Behind the plastic front of a drive carrier, a screen must close the steel tray to radio noise and let cooling air through. x from the centreline, y back from the front, z up from the tray's underside.

- Tray floor top at z 0.6; wall inner faces at x ±37.2, wall tops at z 15.3.
- Two tray seats at (±29.5, 24.5), 5.7 across and 0.9 high with 45° flanks. The cover's bosses press there from above; 3 mm countersunk screws come from below and must pull on the tray itself.
- The cover ends at y 38; drives begin at y 66. Nothing above z 16.5.
- It carries a contact strip 0.08 thick on its front, with 2.1 holes at x ±33.9, z 12.2. The strip's ten fingers, 7.6 apart, arch over the top; their tips, 3.2 wide, dip to z 15.2 near y 52 and slide 0.3.
- 0.5 l/s of air; openings 6 across at most.
- 200,000 a year, earthed to the tray.

Earth and stiffness both point to the tray's own metal, so this is 0.6 mm galvanised steel from a progressive die with two plain bends: foot, wall and top flange. The foot is embossed to nest on the two seats, which locates it, and the cover's bosses clamp it. Its 3.8 mm holes clear the screws' cones, so the heads pull on the tray alone.

The wall has 40 ports of 4.4 x 3.1 mm with 0.75 mm webs, 533 mm² in all. With rounded corners each is 4.9 mm at its longest.

The flange runs back to y = 56 at z = 16. Ten slots 2.8 mm long let the fingers' tips lie below its surface and slide. Its ends, from y 42 to y 48, reach out over the tray's walls. They are half-sheared 0.1 mm down to bear on the wall tops at z 15.3, and the ten fingers press the flange down there. A slit of 0.5 mm stays open at each side of the wall, which is this screen's weak point. It runs some 14 mm up the wall and on round the bend, as far as the flange's ends at y 42: 18 mm in all. Radio noise goes by an opening's length, so by itself this screen misses the limit of 6 mm by 12 mm. The contact strip's designer is therefore asked for two more fingers at each side, 2 mm high and centred at z 6.3 and z 12.5; the strip's ears run down to the lower ones on the 1 mm of wall beside the end ports. These fingers fold back 3 mm round the wall's edge and spring out to x ±37.5, so that each presses on the tray's wall by itself; their lower edges slant to lead them in. The gaps left are then 4.2, 4.2 and 5.5 mm long. With flange ends that began at y 44, the last would be 7.5 mm and miss by 1.5 mm.

Two half-sheared pips, 2 mm across, pass through the contact strip and are staked flat over it, so no rivets are needed.

The model, in FreeCAD:

```python
"""Shield."""

import math

import FreeCAD as App
import Part
from FreeCAD import Vector

HEIGHT = 16.5
TRAY_IN = 37.2
SHEET, BEND_R = 0.6, 0.5
TRAY_OUT, FLOOR_X = TRAY_IN + SHEET, TRAY_IN - BEND_R
CORNER_R = 0.6
SEAT_D = 5.7
SEAT_H = 0.9
FIXING_X = 29.5
FIXING_Y = 24.5
FIXING_HOLE = 3.8  # in the shield's foot: it clears the head's cone, which bears on the tray alone
FIXINGS = [(-FIXING_X, FIXING_Y), (FIXING_X, FIXING_Y)]
REAR_Y = 38
STRIP = 0.08
FINGERS = 10
FINGER_PITCH = 7.6
FINGER_W = 5.4
FINGER_X = [(i - (FINGERS - 1) / 2) * FINGER_PITCH for i in range(FINGERS)]
SHIELD_W = 2 * FLOOR_X
SHIELD_Y = REAR_Y + STRIP
SHIELD_TOP = 16
SHIELD_ENDS = (19.5, 56)
REST_X, REST_Y, REST_R = TRAY_OUT - 0.1, (42, 48), 0.4  # the flange's ends reach over the tray's walls
REST_DROP = 0.1  # and step down to bear on them, which ends the slit beside the wall
SLOT_L, SLOT_Y, END_SLOT_W = 2.8, 51.2, 3.6
SLOTS = [(x, FINGER_W if abs(x) < FINGER_X[-1] else END_SLOT_W) for x in FINGER_X]
PORT, PORT_WEB, PORT_Z, PORT_COLUMNS = (4.4, 3.1), 0.75, 8.3, 14
PORTS = [((column - (PORT_COLUMNS - 1) / 2) * (PORT[0] + PORT_WEB), PORT_Z + row * (PORT[1] + PORT_WEB))
         for row in (-1, 0, 1) for column in range(PORT_COLUMNS) if row < 1 or 0 < column < PORT_COLUMNS - 1]
PIP_X = 33.9
PIP_Z = 12.2
PIP_D = 2
PIP_H = 0.35
PIP_HEAD = 2.7


def formed(ends, thickness, radius, width):
    """Sheet bent up from the foot and out into the flange, centred on x = 0."""
    outer = radius + thickness
    x = -width / 2
    # Centres of the two bends
    lower = Vector(x, SHIELD_Y - radius, thickness + outer)
    upper = Vector(x, SHIELD_Y + outer, SHIELD_TOP - outer)
    diagonal = Vector(0, math.sqrt(0.5), -math.sqrt(0.5))

    foot_bottom = Vector(x, ends[0], thickness)
    foot_top = Vector(x, ends[0], 2 * thickness)
    flange_bottom = Vector(x, ends[1], SHIELD_TOP - thickness)
    flange_top = Vector(x, ends[1], SHIELD_TOP)
    a, b = lower + Vector(0, 0, -outer), lower + Vector(0, outer, 0)
    c, d = upper + Vector(0, -radius, 0), upper + Vector(0, 0, radius)
    e, f = upper + Vector(0, 0, outer), upper + Vector(0, -outer, 0)
    g, h = lower + Vector(0, radius, 0), lower + Vector(0, 0, -radius)

    profile = Part.Wire([
        Part.makeLine(foot_bottom, a),
        Part.Arc(a, lower + diagonal * outer, b).toShape(),
        Part.makeLine(b, c),
        Part.Arc(c, upper - diagonal * radius, d).toShape(),
        Part.makeLine(d, flange_bottom),
        Part.makeLine(flange_bottom, flange_top),
        Part.makeLine(flange_top, e),
        Part.Arc(e, upper - diagonal * outer, f).toShape(),
        Part.makeLine(f, g),
        Part.Arc(g, lower + diagonal * radius, h).toShape(),
        Part.makeLine(h, foot_top),
        Part.makeLine(foot_top, foot_bottom),
    ])
    return Part.Face(profile).extrude(Vector(width, 0, 0))


def upright(edge):
    return abs(edge.tangentAt(edge.FirstParameter).z) > 0.99


def rounded(width, height, radius, depth):
    """A rectangular block with rounded corners, centred on the z axis and standing on z = 0."""
    block = Part.makeBox(width, height, depth, Vector(-width / 2, -height / 2, 0))
    return block.makeFillet(radius, [edge for edge in block.Edges if upright(edge)])


def seats(z):
    """Raised flats with walls at 45 degrees, standing on z."""
    return [Part.makeCone(SEAT_D / 2 + SEAT_H, SEAT_D / 2, SEAT_H, Vector(x, y, z)) for x, y in FIXINGS]


staked = True

shield = formed(SHIELD_ENDS, SHEET, BEND_R, SHIELD_W)
rest = rounded(2 * REST_X, REST_Y[1] - REST_Y[0], REST_R, SHEET)
rest.translate(Vector(0, sum(REST_Y) / 2, SHIELD_TOP - REST_DROP - SHEET))
rest = rest.cut(Part.makeBox(SHIELD_W, SHIELD_ENDS[1], HEIGHT, Vector(-SHIELD_W / 2, 0, 0)))  # only the ends step down
shield = shield.fuse(rest).removeSplitter()
corners = [edge for edge in shield.Edges
           if upright(edge) and min(abs(edge.CenterOfMass.y - y) for y in SHIELD_ENDS) < 0.01]
shield = shield.makeFillet(CORNER_R, corners)

# The foot nests on two of the tray's seats
shield = shield.fuse(seats(2 * SHEET)).cut(seats(SHEET))

slots = []
for x, width in SLOTS:
    slot = rounded(width, SLOT_L, CORNER_R, HEIGHT)
    slot.translate(Vector(x, SLOT_Y, 0))
    slots.append(slot)
shield = shield.cut(slots)
shield = shield.cut([Part.makeCylinder(FIXING_HOLE / 2, HEIGHT, Vector(x, y, 0)) for x, y in FIXINGS])

ports = []
for x, z in PORTS:
    port = rounded(*PORT, CORNER_R, SHEET)
    port.rotate(Vector(0, 0, 0), Vector(1, 0, 0), 90)
    port.translate(Vector(x, SHIELD_Y + SHEET, z))
    ports.append(port)
shield = shield.cut(ports)

# Half-sheared pips go through the EMI spring and are staked flat over it
pip = [(SHIELD_Y, PIP_D, STRIP), (REAR_Y, PIP_HEAD, (PIP_H - STRIP) * (PIP_D / PIP_HEAD) ** 2)] if staked else [(SHIELD_Y, PIP_D, PIP_H)]
for y, d, height in [*pip, (SHIELD_Y + SHEET, PIP_D, PIP_H)]:
    discs = [Part.makeCylinder(d / 2, height, Vector(x, y, PIP_Z), Vector(0, -1, 0)) for x in (-PIP_X, PIP_X)]
    shield = shield.cut(discs) if y > SHIELD_Y else shield.fuse(discs)

result = shield.removeSplitter()
Part.show(result)
```
